- Insulates one side of a motor coil from the stamped stator slot round it.
- Slot, measured from the motor's axis: flanks from radius 74.5, where it's 8.5 mm wide, to 86.4, where it's 11.6 wide; then a round bottom of radius 5.9 that reaches 93. The stack is 40 mm long.
- The coil side has 48 enamelled wires of 1.4 mm and enters from the axis side. Its ends begin to spread beyond the stack and turn 7 mm from it.
- Toward the axis, tooth tips narrow the slot to a mouth of 3.5 mm. A PET wedge of 0.35 mm, as long as the liner, follows the coil in and covers mouth and tips; its legs lap 4 mm inside the liner's.
- 140 V motor, class F winding (155 °C), varnished after winding.
- 72,000 a year.

The liner must keep the wires off sharp sheet edges and still leave them the slot. It's cut on a rule die from a polyester laminate bought to class F, and bent hot round a form of the slot's bottom.

At 0.3 mm it follows 44 mm of slot wall and takes 13 of about 183 mm², or 7 %. It's open toward the axis, where the coil comes in. The wedge then closes that side and keeps the wires off the tooth tips, which the liner doesn't cover.

It is 46 mm long, so a cuff of 3 mm stands out at each end of the stack. It keeps the wires off the edge of the last sheet and lengthens the surface path from copper to iron. The cuffs end 4 mm short of the turn.

The model, in build123d:

```python
"""Slot liner."""

import math
from build123d import *

STACK_L = 40
SLOTS = 24
SLOT_PITCH = 360 / SLOTS
TOOTH_W = 11
SLOT_FROM = 74.5
SLOT_TO = 93
SLOT_LEAN = math.radians(SLOT_PITCH / 2)
SLOT_CENTRE = (SLOT_TO + TOOTH_W / 2) / (1 + math.sin(SLOT_LEAN))
SLOT_R = SLOT_TO - SLOT_CENTRE
LINER_T = 0.3
CUFF = 3


def slot_half_width(radius, inset=0):
    """Between teeth with parallel flanks."""
    return radius * math.tan(SLOT_LEAN) - (TOOTH_W / 2 + inset) / math.cos(SLOT_LEAN)


def slot_outline(start, inset=0):
    """A round-bottomed slot along x, from that radius outward."""
    end = SLOT_CENTRE - (SLOT_R - inset) * math.sin(SLOT_LEAN)
    near, far = slot_half_width(start, inset), slot_half_width(end, inset)
    with BuildSketch() as slot:
        with BuildLine():
            Polyline((end, far), (start, near), (start, -near), (end, -far))
            ThreePointArc((end, -far), (SLOT_TO - inset, 0), (end, far))
        make_face()
    return slot.sketch


with BuildPart() as liner:
    with BuildSketch():
        add(slot_outline(SLOT_FROM))
        add(slot_outline(SLOT_FROM - 1, LINER_T), mode=Mode.SUBTRACT)
    extrude(amount=STACK_L + 2 * CUFF)

result = liner.part
```
